Compound gear for a small wheel drive, turning at about 1,450 rpm on a fixed 2 mm steel pin. Two per robot, 400,000 a year.

Heights count from the gear case's floor; the lid is at 10.5 mm. The motor's pinion is acetal, module 0.5, 12 teeth, profile shift +0.3, 14.0 mm from the pin, from 0.5 to 5.0 mm. The driven wheel is acetal, module 0.6, 50 teeth, shift −0.3, 18.6 mm from the pin, from 5.5 to 10.0 mm. Pressure angle is 20°. The ratios must be 12:44 into this gear and 12:50 out of it.

In a jam it passes 0.038 N·m. It runs greased, in a living room, so keep it quiet and free to turn in damp weather.

Both mates are acetal, so I choose a nylon, drawn as PA6: unlike plastics wear less on each other and run more quietly. One moulding joins the 44-tooth wheel, 4.5 mm wide, and the 12-tooth pinion, so no joint has to carry the torque.

The tooth shifts answer the mates: −0.3 on the wheel and +0.3 on the pinion, which thickens the roots of its few teeth. The pinion is the loaded end. 0.038 N·m at 3.6 mm radius is 10.6 N, or about 13 MPa at the root over the 4.5 mm in mesh.

The pinion is 5.3 mm long, so it covers its mate fully within the 0.5 mm of end play. The bore is 2.1 mm, 0.1 mm over the pin, and grows with the gear when damp nylon swells. The room for swelling is in the teeth: 1 % of growth adds 0.11 mm to the wheel's radius, inside the 0.125 mm of clearance at the tooth tips, and takes about 0.08 mm of the 0.12 mm of backlash. That leaves 0.01 mm at the tips, less than a moulded gear's runout, and in weeks of damp weather PA6 can grow by some 1.5 %, or 0.17 mm. So as drawn the gear can bind, and misses the need to turn freely in damp weather. It must be moulded in PA12, in a mould cut for that nylon's shrinkage: it grows by only about 0.3 %, which takes 0.03 mm at the tips and 0.02 mm of backlash, and it bears the 13 MPa too. A 4 mm hub face stands 0.2 mm proud, so the teeth never rub the floor. The wheel is cored to a 1.8 mm web, because a solid disc would sink and pull the teeth out of round.

The model, in build123d:

```python
"""First gear. z = 0 is the wheel's lower face, 0.5 mm above the gear case's floor."""

import math
from build123d import *

DRAFT, DEEP_DRAFT, DEEP = 1.0, 0.6, 20  # degrees; faces deeper than DEEP take the smaller draft
PINION_TEETH = 12
SHIFT = 0.3
BACKLASH = 0.12
GEAR_W = 4.5
GEAR_PIN_D = 2
WHEEL_STAGES = [(0.5, PINION_TEETH, 44), (0.6, PINION_TEETH, 50), (0.7, PINION_TEETH, 46)]  # module, pinion, wheel: 58.6 to 1
ADD, CUT = Mode.ADD, Mode.SUBTRACT


def polar(radius, angle, centre=(0, 0)):
    return centre[0] + radius * math.cos(math.radians(angle)), centre[1] + radius * math.sin(math.radians(angle))


def draft_of(depth):
    return DEEP_DRAFT if abs(depth) > DEEP else DRAFT


def rise(z0, z1, mode=ADD, outline=None, at=Plane.XY, taper=1):
    """Extrudes the sketch from z0 to z1 with draft: taper 1 narrows toward z1, -1 widens, 0 keeps it straight."""
    way = (0, 0, math.copysign(1, z1 - z0))
    solids = extrude(outline, amount=abs(z1 - z0), dir=way, mode=Mode.PRIVATE).solids()
    if taper:
        sides = lambda solid: [face for face in solid.faces() if abs(face.normal_at().Z) < 0.5]
        solids = [solid.draft(sides(solid), Plane((0, 0, 0), z_dir=way), taper * draft_of(z1 - z0)) for solid in solids]
    add([at.location * Pos(0, 0, z0) * solid for solid in solids], mode=mode)


def rod(points, z0, z1, d, mode=ADD, at=Plane.XY):
    cylinder = Solid.make_cylinder(d / 2, abs(z1 - z0), Plane.XY.offset(min(z0, z1)))
    add([at.location * Pos(x, y) * cylinder for x, y in points], mode=mode)


def bore(points, z0, z1, d, at=Plane.XY, lead=0.3, end_d=None):
    """Holes from z0 to z1, with a lead-in at their mouth z0."""
    depth, r = abs(z1 - z0), d / 2
    section = Face(Wire.make_polygon([(0, 0, 0), (r + lead, 0, 0), (r, 0, lead), ((end_d or d) / 2, 0, depth), (0, 0, depth)]))
    pin = Plane((0, 0, z0), z_dir=(0, 0, z1 - z0)).location * Solid.revolve(section, 360, Axis.Z)
    add([at.location * Pos(x, y) * pin for x, y in points], mode=CUT)


def turned(profile, mode=ADD, start=0, end=360):
    """Revolves a profile of (radius, z) about z."""
    section = Face(Wire.make_polygon([(r, 0, z) for r, z in profile]))
    add(Rot(0, 0, start) * Solid.revolve(section, end - start, Axis.Z), mode=mode)


def teeth(module, count, shift):
    """Involute spur teeth of 20 degrees, one of them on +x."""
    pitch, pressure = module * count / 2, math.radians(20)
    base, tip, root = pitch * math.cos(pressure), pitch + module * (1 + shift), pitch - module * (1.25 - shift)
    involute = lambda angle: math.tan(angle) - angle
    thick = module * (math.pi / 2 + 2 * shift * math.tan(pressure) - BACKLASH)
    half = lambda r: math.degrees(thick / 2 / pitch + involute(pressure) - involute(math.acos(min(base / r, 1))))
    radii, step, edges = (root, pitch + shift * module, tip), 360 / count, []
    for k in range(count):
        up, down = ([polar(r, k * step + side * half(r)) for r in radii] for side in (-1, 1))
        edges += [Edge.make_three_point_arc(*up), Edge.make_line(up[-1], down[-1]), Edge.make_three_point_arc(*down[::-1]), Edge.make_line(down[0], polar(root, (k + 1) * step - half(root)))]
    return Face(Wire(edges))


ORIGIN = [(0, 0)]


def spur(stage, wheel, z0, z1):
    module, small, large = stage
    rise(z0, z1, outline=teeth(module, large, -SHIFT) if wheel else teeth(module, small, SHIFT), taper=0)


def web(stage, hub_r, z0, z1):
    """Cores a wheel out between hub and rim, from its face z0 to z1."""
    rim = stage[0] * (stage[2] / 2 - 1.25 - SHIFT) - 1.4
    turned([(hub_r, z0), (rim, z0), (rim - 0.1, z1), (hub_r + 0.1, z1)], CUT)


def compound(wheel_stage, pinion_stage, width, step):
    """A wheel with a pinion on top, loose on a steel pin."""
    with BuildPart() as gear:
        spur(wheel_stage, True, 0, width)
        spur(pinion_stage, False, width, width + step)
        rod(ORIGIN, -0.2, 0.5, 4)
        web(wheel_stage, 2.6, 0, width - 1.8)
        bore(ORIGIN, -0.2, width + step, GEAR_PIN_D + 0.1, lead=0.2)
    return gear.part


result = compound(*WHEEL_STAGES[:2], GEAR_W, GEAR_W + 0.8)
```
